One sliding bolt holds a drone's cargo. It passes into the eye of a lug that rises from below into a slot.

Datum: the bolt's axis, y = 0 in the middle of the slot, shut position; +y toward the tip, z up.

- Slot faces at y = ±5.3. The lug is 10 mm thick, with a 10 mm eye and a top bevelled 30° from the vertical.
- Bushes of 8 mm bore at y = −13.7 to −5.7 and −50 to −42.
- A collar, 8 mm bore, is cross-pinned with a 3 mm pin at y = −18. A spring pushes on it with 6 to 10 N.
- A push rod below the bolt turns on an M3 shoulder screw at y = −69, whose seat is at z = −1.6. Travel is 11 mm toward −y.
- A 1.5 mm cord pulls the tail by hand.
- The rising lug must push the bolt back by itself.
- Load: 133 N downward, 270 N in a full-power climb.
- Damp, salty air; 40 a year.

The bolt slides under load in salty air, so I turn it from stainless 316 and grind it to 7.97 mm, which gives 0.03 mm of play in the bushes. Stainless 303 is easier to turn, but it contains sulphur and pits in salty air, and a pitted bolt can stick in its bushes. 316 contains molybdenum, which resists pitting. It cuts more slowly, which matters little at 40 a year.

The tip ends at y = 2. It has 7 mm in the lug, enough to hold it, and needs only 7 mm of the 11 mm travel to let go. With all 270 N at the very tip, 11.7 mm from the middle of the bush, the bending stress is 270 x 11.7/49.7 = 64 MPa.

A ramp under the tip, 30° from the vertical, matches the lug's bevel. Before friction, 10 N of spring then costs about 6 N of lift. A 1 mm land remains above the ramp.

Behind y = −51 the underside is milled flat at z = −1.6 as the rod's seat, with an M3 thread. The flat starts outside the rear bush and only moves away from it. Cross holes take the collar's pin and, near the tail, the cord.

The part in OpenSCAD (millimetres):

```openscad
// Latch bolt, stainless 316. Ramp and flat are on its underside.

$fn = 96;

PIN_PRESS = 0.02;
BOLT_D = 8;
BOLT_PLAY = 0.03;
BOLT_TIP = 2;
BOLT_TAIL = -80;
BOLT_PIVOT = -69;
BOLT_FLAT = 1.6;
RAMP = 30;
BOLT_LAND = 1;
BOLT_SHOULDER = -51;
BOLT_EYE = [-76, 1];
LATCH_WINDOW = [-42, -14];
COLLAR_PIN = 3;
COLLAR_Y = LATCH_WINDOW[1] - 4;

eps = 0.1;
r = (BOLT_D - BOLT_PLAY) / 2;

// A hole across the bolt, along x, at [y, z].
module cross_hole(at, radius) {
    translate([0, at[0], at[1]])
        rotate([0, 90, 0])
            cylinder(r = radius, h = 2 * BOLT_D, center = true);
}

module blank() {
    rotate([-90, 0, 0])
        rotate_extrude()
            polygon([
                [0, BOLT_TAIL],
                [r - 0.4, BOLT_TAIL],
                [r, BOLT_TAIL + 0.4],
                [r, BOLT_TIP - 0.4],
                [r - 0.4, BOLT_TIP],
                [0, BOLT_TIP]
            ]);
}

module ramp() {
    rotate([90, 0, 90])
        linear_extrude(2 * BOLT_D, center = true)
            polygon([
                [BOLT_TIP, r - BOLT_LAND],
                [BOLT_TIP - BOLT_D * tan(RAMP), r - BOLT_LAND - BOLT_D],
                [BOLT_TIP + eps, r - BOLT_LAND - BOLT_D],
                [BOLT_TIP + eps, r - BOLT_LAND]
            ]);
}

module flat() {
    translate([-BOLT_D / 2, BOLT_SHOULDER + BOLT_TAIL, -BOLT_FLAT - BOLT_D])
        cube([BOLT_D, -BOLT_TAIL, BOLT_D]);
}

difference() {
    blank();
    ramp();
    flat();
    translate([0, BOLT_PIVOT, 0])
        cylinder(r = 1.5, h = 2 * BOLT_D, center = true);
    cross_hole([COLLAR_Y, 0], (COLLAR_PIN - PIN_PRESS) / 2);
    cross_hole(BOLT_EYE, 1);
}
```
